Carry a servo motor's rotor and deliver its torque: 2.8 N m peak at up to 7000 rpm, with 280 N radially at the middle of the shaft end when slow. From the mounting face, the end reaches 20 mm forward, 9 j6, with a 3 x 3 x 14 key and an M3 centre hole. Rearwards come a lip seal for 12 h11 at 8 to 12.5 mm, a 12 x 8 mm bearing at 14.5 (inner ring 17.1 mm outside, held by a 1 mm circlip in front), two balance rings with 13.98 mm bores and two cores with 14 mm bores, together from 29 to 87 mm, and a 10 x 6 mm bearing at 100. An encoder seats on the tail at 107 mm, with a 5.99 mm pilot 3.5 mm long and an M3 screw. 8000 a year.

Bending decides the steel. The front bearing's centre is 28.5 mm behind the load, and the worst nominal stress is about 50 MPa, at the 11.6 mm run-out under that bearing's rear edge. It reverses with every turn, and the run-out's sharp corners raise it about threefold, to 150 MPa. C45 bears about 250 MPa in reversed bending, so it takes this, and its surface can be hardened for the seal. I turn it from bar, mill the keyway, induction-harden the seal track and grind the seats between centres.

The diameters fall away from a 15.5 mm collar to both ends, so everything slides on from its own side. The collar stops the front bearing and the first balance ring. The seal track is 11.95 mm, so the bearing slips over it before it meets its 12.005 mm seat.

The rotor's seat is 14.035 mm, for a press fit that carries the torque without a key. Run-outs 0.2 mm deep let the grinding wheel reach the shoulders. The tail has a 6 mm bore that centres the encoder, with an M3 thread to draw it in.

The part in CadQuery (millimetres):

```python
"""Shaft."""

import math
import cadquery as cq

LEAD = 0.5  # lead-in of the seats and of the tail's bore
BREAK = 0.3
PITCH = {2: 0.4, 2.5: 0.45, 3: 0.5}
SEAL_AT = 8
SEAL_W = 4.5
FRONT_BEARING, FRONT_BEARING_AT = (12, 28, 8, 17.1), 14.5  # 6001-2RS C3: bore, outside, width, inner ring
REAR_BEARING, REAR_BEARING_AT = (10, 22, 6, 13.8), 100  # 6900-2RS C3
STACK_AT, SHEET_T, SHEETS = 33, 0.5, 100
STACK_L = SHEET_T * SHEETS
SHAFT_END_D, SHAFT_END_L, SHAFT_END_R = 9, 20, 0.4  # IEC 60072-1, 9 j6 x 20
KEY_W, KEY_L, KEY_DEEP, KEY_BACK = 3, 14, 1.8, 0.3  # DIN 6885 B 3 x 3
KEYWAY_W = KEY_W - 0.02  # P9: the key sits tight
CENTRE_D, CENTRE_TAP, CENTRE_DRILL = 4.2, 9, 11  # centre hole with M3
TIGHT = 0.005  # bearing seats k5: they take about 7 um of the C3 bearings' clearance (front 11 to 25, rear 8 to 23)
TRACK_D = 11.95  # the seal's track, 12 h11 to ISO 16589: it lies under the bearing's bore, which slips over it
SHAFT_GROOVE_D = 11.5
SHAFT_GROOVE_W = 1.1
COLLAR_D, NECK_D, SHAFT_TAIL = 15.5, 12.5, 107
UNDERCUT_W, UNDERCUT_DEEP = 1.3, 0.2  # run-outs for the grinding wheel
TAIL_BORE_D = 6
TAIL_BORE_L = 4
TAIL_TAP = 11
TAIL_DRILL = 13
CORE_BORE = 14
CORE_PRESS = 0.035
BALANCE_W = 4
CORE_SEAT_AT, CORE_SEAT_END = STACK_AT - BALANCE_W, STACK_AT + STACK_L + BALANCE_W + 1


def slope(degrees):
    return math.tan(math.radians(degrees))


def turned(points):
    """A closed outline of (r, z), revolved about z."""
    return cq.Workplane("XZ").polyline(points).close().revolve(360, (0, 0, 0), (0, 1, 0))


def core_drill(size):
    return round(size - PITCH[size], 2)


def tapped(size, thread, drilled):
    """A blind tapped hole with the drill's point, from z = 0 down."""
    r = core_drill(size) / 2
    return turned([(0, 0), (size / 2, 0), (size / 2, -thread), (r, -thread), (r, -drilled), (0, -drilled - r / slope(70))])


FRONT_BEARING_END = FRONT_BEARING_AT + FRONT_BEARING[2]
TRACK_END = SEAL_AT + SEAL_W - LEAD
SHAFT_GROOVES = [(SHAFT_GROOVE_D, FRONT_BEARING_AT - SHAFT_GROOVE_W, SHAFT_GROOVE_W),
                 (FRONT_BEARING[0] - 2 * UNDERCUT_DEEP, FRONT_BEARING_END - UNDERCUT_W, UNDERCUT_W),
                 (CORE_BORE - 2 * UNDERCUT_DEEP, CORE_SEAT_AT, UNDERCUT_W), (REAR_BEARING[0] - 2 * UNDERCUT_DEEP, REAR_BEARING_AT, UNDERCUT_W)]  # diameter, from, width
KEYWAY_END = KEY_BACK + KEY_L + KEY_W / 2 - SHAFT_END_L  # its end is round

end, collar, neck = SHAFT_END_D / 2, COLLAR_D / 2, NECK_D / 2
track, front = TRACK_D / 2, (FRONT_BEARING[0] + TIGHT) / 2
core, rear = (CORE_BORE + CORE_PRESS) / 2, (REAR_BEARING[0] + TIGHT) / 2
lead = LEAD / slope(30)
tip, mouth, tail = -SHAFT_END_L, CENTRE_D / 2, TAIL_BORE_D / 2

# (r, z) from the tip to the tail
shaft = (
    cq.Workplane("XZ")
    .moveTo(0, tip)
    .lineTo(end - BREAK, tip)
    .lineTo(end, tip + BREAK)
    .lineTo(end, -SHAFT_END_R)
    .radiusArc((end + SHAFT_END_R, 0), SHAFT_END_R)
    .lineTo(track - LEAD, 0)
    .lineTo(track, lead)
    .lineTo(track, TRACK_END)
    .lineTo(front, TRACK_END + LEAD)
    .lineTo(front, FRONT_BEARING_END)
    .lineTo(collar, FRONT_BEARING_END)
    .lineTo(collar, CORE_SEAT_AT)
    .lineTo(core, CORE_SEAT_AT)
    .lineTo(core, CORE_SEAT_END - lead)
    .lineTo(core - LEAD, CORE_SEAT_END)
    .lineTo(neck, CORE_SEAT_END)
    .lineTo(neck, REAR_BEARING_AT)
    .lineTo(rear, REAR_BEARING_AT)
    .lineTo(rear, SHAFT_TAIL - LEAD)
    .lineTo(rear - LEAD, SHAFT_TAIL)
    .lineTo(0, SHAFT_TAIL)
    .close()
    .revolve(360, (0, 0, 0), (0, 1, 0))
)

for d, start, width in SHAFT_GROOVES:
    shaft = shaft.cut(cq.Workplane("XY", origin=(0, 0, start)).circle(COLLAR_D / 2).circle(d / 2).extrude(width))

shaft = shaft.cut(turned([(0, tip), (mouth, tip), (0, tip + mouth / slope(30))]))  # 60 degree centre
shaft = shaft.cut(tapped(3, CENTRE_TAP, CENTRE_DRILL).rotate((0, 0, 0), (1, 0, 0), 180).translate((0, 0, tip)))

shaft = shaft.cut(turned([(0, SHAFT_TAIL), (tail + LEAD, SHAFT_TAIL), (tail, SHAFT_TAIL - LEAD / slope(30)),
                          (tail, SHAFT_TAIL - TAIL_BORE_L), (0, SHAFT_TAIL - TAIL_BORE_L)]))
shaft = shaft.cut(tapped(3, TAIL_TAP, TAIL_DRILL).translate((0, 0, SHAFT_TAIL)))

keyway = (
    cq.Workplane(cq.Plane(origin=(0, SHAFT_END_D / 2 - KEY_DEEP, tip), xDir=(0, 0, 1), normal=(0, 1, 0)))
    .slot2D(2 * (KEYWAY_END - tip), KEYWAY_W)
    .extrude(KEY_W)
)
result = shaft.cut(keyway)
```
